- Fixed foot of a six-axis welding arm; the waist reducer stands in it. 60 a year.
- Datum: the mounting face (z 0) and the waist axis.
- Below: a steel plate with four M16 threads on a 320 mm square, two 10 mm dowels 172 mm either side of the axis, and a 156 mm opening in the middle.
- The reducer's fixed output face is at z 22, with a 160 mm spigot. It has twelve M10 threads on a 132 mm circle and three on 92. They must be reached from below.
- A 50 mm cable tube begins at z 22 in the middle and runs upward; its cables come from below.
- The turret turns above z 115. A boss under it, 84 mm across and 115.3 mm from the axis, sweeps down to z 82.
- That boss must meet a 30 × 18 mm buffer with an M12 screw, 161.5° either way from straight ahead.
- Loads: 2,900 N m twisting and 2,900 N m tilting.
- Old grease must drain downward, from a 6 mm outlet in the reducer's output face, 44 mm from the axis and 25° to the left of straight ahead. Dusty halls.

The shape is a cup on a square foot, with a stop inside: natural for a casting and wasteful from solid. Ductile iron is stiff and takes a blow on the stop without cracking. Sand casting needs only a pattern, which suits 60 a year.

The cup is 366 mm across and 113 high, 2 mm below the turret. Its drafted wall is about 10 to 15 mm thick and clears the boss's sweep of 157 mm radius.

The reducer sits in a 160 mm bore on a floor at z 22. Fifteen M10 screws come up from counterbores, with 11 mm of iron under their heads. Their radii add up to 0.93 m, so 35 kN each at a friction of 0.15 hold 4.9 kN m against 2.9.

The buffer stands on a boss grown from the wall, 153 mm out. One dowel has a reamed hole and the other a slot, so pitch errors don't bind. A tapped hole drains the grease. Four 8 mm holes through the cup's floor let the casting be screwed down for milling. A hollow box stands at the rear.

The part in CadQuery (millimetres):

```python
"""Base."""

import math
import cadquery as cq

STOCK = 3                                  # machining stock on castings
DRAFT = 1.5
LEAD_IN = 0.6                              # chamfer at the mouth of a seat
CLEAR = {10: 11, 16: 17.5}


def polar(radius, angle):
    return radius * math.cos(math.radians(angle)), radius * math.sin(math.radians(angle))


def ring(d, count, start=0):
    return [polar(d / 2, start + 360 * k / count) for k in range(count)]


def grid(us, vs):
    return [(u, v) for u in us for v in vs]


def outline(*corners):
    """A sketch through corners (u, v), or (u, v, radius) where they are rounded."""
    shape = cq.Sketch().polygon([c[:2] for c in (*corners, corners[0])])
    for u, v, radius in [c for c in corners if len(c) > 2]:
        shape = shape.vertices(cq.selectors.NearestToPointSelector((u, v, 0))).fillet(radius).reset()
    return shape


def oblong(u0, u1, v0, v1, radius):
    return outline((u0, v0, radius), (u1, v0, radius), (u1, v1, radius), (u0, v1, radius))


def slab(sketch, start, end, draft=0):
    """Extrudes a sketch upward, from start to end."""
    return cq.Workplane("XY", origin=(0, 0, start)).placeSketch(sketch).extrude(end - start, taper=draft)


def rods(d, start, end, points):
    return cq.Workplane("XY", origin=(0, 0, start)).pushPoints(points).circle(d / 2).extrude(end - start)


def turned(*profile):
    """Revolves corners (radius, level) about the Z axis."""
    return cq.Workplane("XZ").placeSketch(outline(*profile)).revolve(360, (0, 0, 0), (0, 1, 0))


SCREW_PLUG = 8
BASE_BOLTS, BASE_DOWELS = grid((-160, 160), (-160, 160)), [(0, -172), (0, 172)]


def clusters(outer, inner, spread):
    return [polar(r, 60 + 120 * k + a) for k in range(3) for r, a in (*[(outer, step * spread) for step in (-3, -1, 1, 3)], (inner, 0))]


J1_OUTPUT, J1_OUTPUT_BOLTS = 160, clusters(66, 46, 10)
J1_DRAIN = polar(44, 25)
BASE_RING, BASE_WALL, BASE_FLANGE, BASE_SEAT, BASE_TOP = 366, 12, 380, 22, 113
BASE_BOX = (-275, -150, -105, 105)
J1_MOTOR_AT, STOP_RADIUS, BUFFER, BUFFER_Z = (-80, -83), 153, (30, 18), 94
BUFFER_ANGLE = math.degrees(math.atan2(-J1_MOTOR_AT[1], -J1_MOTOR_AT[0]))
BUFFER_AT = polar(STOP_RADIUS, BUFFER_ANGLE)
FLOOR_TOP, FLOOR_BOTTOM = 18, 6


def base_pocket():
    x0, x1, y1 = BASE_BOX[0] + 12, BASE_BOX[1] - 14, BASE_BOX[3] - 12
    r = BASE_RING / 2 + 1
    y = math.sqrt(r**2 - x1**2)
    return (
        cq.Workplane("XY", origin=(0, 0, -STOCK))
        .moveTo(x0, -y1)
        .lineTo(x1, -y1)
        .lineTo(x1, -y)
        .threePointArc((-r, 0), (x1, y))
        .lineTo(x1, y1)
        .lineTo(x0, y1)
        .close()
        .extrude(BASE_TOP - 10 + STOCK, taper=DRAFT)
        .edges("not <Z")
        .fillet(4)
    )


def buffer_boss():
    """The boss under the buffer, widening downward into the floor."""
    start, end = FLOOR_TOP - 2, BUFFER_Z + STOCK
    grow = (end - start) * math.tan(math.radians(DRAFT))
    u0, u1, v = STOP_RADIUS - 12 - grow, BASE_RING / 2 - 6 + grow, 12 + grow
    foot = outline((u0, -v, 10 + grow), (u1, -v), (u1, v), (u0, v, 10 + grow))
    return slab(foot, start, end, DRAFT).rotate((0, 0, 0), (0, 0, 1), BUFFER_ANGLE)


def at_boss_root(edge):
    """Whether an edge is where the buffer boss meets the floor or the wall."""
    c = edge.Center()
    near = math.dist((c.x, c.y), BUFFER_AT) < 25
    return near and (c.z < FLOOR_TOP + 0.1 or math.hypot(c.x, c.y) > STOP_RADIUS + 11)


def base_casting():
    r = BASE_RING / 2
    half = BASE_FLANGE / 2
    top = BASE_TOP + STOCK
    return (
        slab(oblong(-half, half, -half, half, 28), -STOCK, 22, DRAFT)
        .union(turned((0, 0), (r + 5, 0), (r + 5, 22), (r + 1.5, 22, 3), (r - 0.5, top), (0, top)))
        .union(slab(oblong(*BASE_BOX, 16), -STOCK, top, DRAFT))
        .cut(turned((0, BASE_SEAT + 7), (92, BASE_SEAT + 7), (98, FLOOR_TOP, 4), (r - BASE_WALL - 2, FLOOR_TOP, 8), (r - BASE_WALL + 1, top), (0, top)))
        .union(buffer_boss())
        .edges()
        .filter(at_boss_root)
        .fillet(3)
        .cut(turned((88, -STOCK), (91, FLOOR_BOTTOM, 4), (152, FLOOR_BOTTOM, 4), (155, -STOCK)))
        .cut(base_pocket())
        .cut(turned((0, -STOCK), (30, -STOCK), (31, BASE_SEAT + 7), (0, BASE_SEAT + 7)))
    )


# The second hole of a pair: as wide as its dowel, and 1 longer each way along their line
x, y = BASE_DOWELS[1]
dowel_slot = slab(oblong(x - 5.01, x + 5.01, y - 6, y + 6, 4.5), 0, 12)

seat = J1_OUTPUT / 2
mouth = BASE_SEAT + 4

result = (
    base_casting()
    .cut(rods(8, FLOOR_BOTTOM, FLOOR_TOP, ring(260, 4, 45)))
    .cut(cq.Workplane("XY").box(700, 500, STOCK, centered=(True, True, False)).translate((0, 0, -STOCK)))
    .cut(rods(18, 0, 11, J1_OUTPUT_BOLTS))
    .cut(rods(CLEAR[10], 11, BASE_SEAT + 7, J1_OUTPUT_BOLTS))
    .cut(rods(CLEAR[16], 0, 24, BASE_BOLTS))
    .cut(rods(10, 0, 12, BASE_DOWELS[:1]))
    .cut(dowel_slot)
    .cut(cq.Workplane("XY").box(700, 500, STOCK, centered=(True, True, False)).translate((0, 0, BASE_TOP)))
    .cut(rods(200, mouth, BASE_SEAT + 7, [(0, 0)]))
    .cut(turned((0, BASE_SEAT), (seat, BASE_SEAT), (seat, mouth - LEAD_IN), (seat + LEAD_IN, mouth), (0, mouth)))
    .cut(rods(36, 20, 24, BASE_BOLTS))
    .cut(rods(SCREW_PLUG, 0, BASE_SEAT + 7, [J1_DRAIN]))
    .cut(rods(BUFFER[0] + 2, BUFFER_Z, BUFFER_Z + STOCK, [BUFFER_AT]))
    .cut(rods(12, BUFFER_Z - 24, BUFFER_Z, [BUFFER_AT]))
)
```
